Design the link between a motor's plain shaft and a propeller that is clamped between two nuts.

Everything is measured outward from the face of the motor's pot. The shaft is 2.31 mm thick and ends at 9.5 mm. It has been pushed through the pot's soft wax seal, which leaves wax on it. The link must turn clear of the pot by at least 1 mm.

The inner nut has a 4-40 UNC thread and a flange 9.5 mm across. The flange's near face must come to rest within 0.3 mm of 17 mm. Nut flange, propeller hub and outer locknut together take 14.4 mm, and the locknut must be fully on its thread.

Peak torque is 25 mN m, in both directions, with 2.8 N of thrust. It runs under chlorinated water. Pupils fit it by hand, without a press or a puller. Production is 30,000 a year.

A plain shaft and no press call for glue, so the link is a sleeve with a stud. It is turned from brass C360, which cuts freely, and nickel-finished.

The bore is 2.4 mm wide and 8 mm deep, which leaves 0.045 mm a side for cyanoacrylate. The shaft bottoms in the drill point, which keeps the mouth more than 1 mm off the pot without measuring. About 54 mm² of glue carries the peak torque: 25 N mm / (54 x 1.155) = 0.4 MPa. Glue does not hold on wax, so the shaft's end is first wiped clean, roughened with sandpaper and degreased with alcohol, as is the bore.

The sleeve is 4 mm across and 15.5 mm long. Its shoulder stands 0.6 mm above the thread and stops the inner nut close to 17 mm. A relief, 2.1 mm across and 1.3 mm wide, lets the thread run out before the shoulder. Torsion there is 16 x 25 / (π x 2.1³) = 14 MPa, which brass carries easily.

The stud is 16 mm long, so 1.6 mm shows beyond the locknut.

The part in build123d (millimetres):

```python
"""Coupler. z = 0 is the sleeve's mouth, drawn 1.5 mm outward from the face of the pot, and +z points outward."""

import math
from build123d import *

THREAD_D = 2.845
COUPLER_D, SLEEVE_L, THREAD_L = 4, 15.5, 16
COUPLER_BORE, COUPLER_DEPTH = 2.4, 8  # glue gap round the shaft, which bottoms in it and keeps it clear of the pot
RELIEF_D, RELIEF_W = 2.1, 1.3
COUPLER_CHAMFER, THREAD_CHAMFER, BORE_LEAD = 0.3, 0.45, 0.3


def tan(degrees):
    return math.tan(math.radians(degrees))


COUPLER_L = SLEEVE_L + THREAD_L
DRILL_POINT = COUPLER_BORE / 2 / tan(59)

r, thread, bore = COUPLER_D / 2, THREAD_D / 2, COUPLER_BORE / 2
with BuildPart() as coupler:
    with BuildSketch(Plane.XZ):
        Polygon((bore + BORE_LEAD, 0), (r - COUPLER_CHAMFER, 0), (r, COUPLER_CHAMFER), (r, SLEEVE_L),
                (RELIEF_D / 2, SLEEVE_L), (RELIEF_D / 2, SLEEVE_L + RELIEF_W), (thread, SLEEVE_L + RELIEF_W),
                (thread, COUPLER_L - THREAD_CHAMFER), (thread - THREAD_CHAMFER, COUPLER_L), (0, COUPLER_L),
                (0, COUPLER_DEPTH + DRILL_POINT), (bore, COUPLER_DEPTH), (bore, BORE_LEAD), align=None)
    revolve(axis=Axis.Z)

result = coupler.part
```
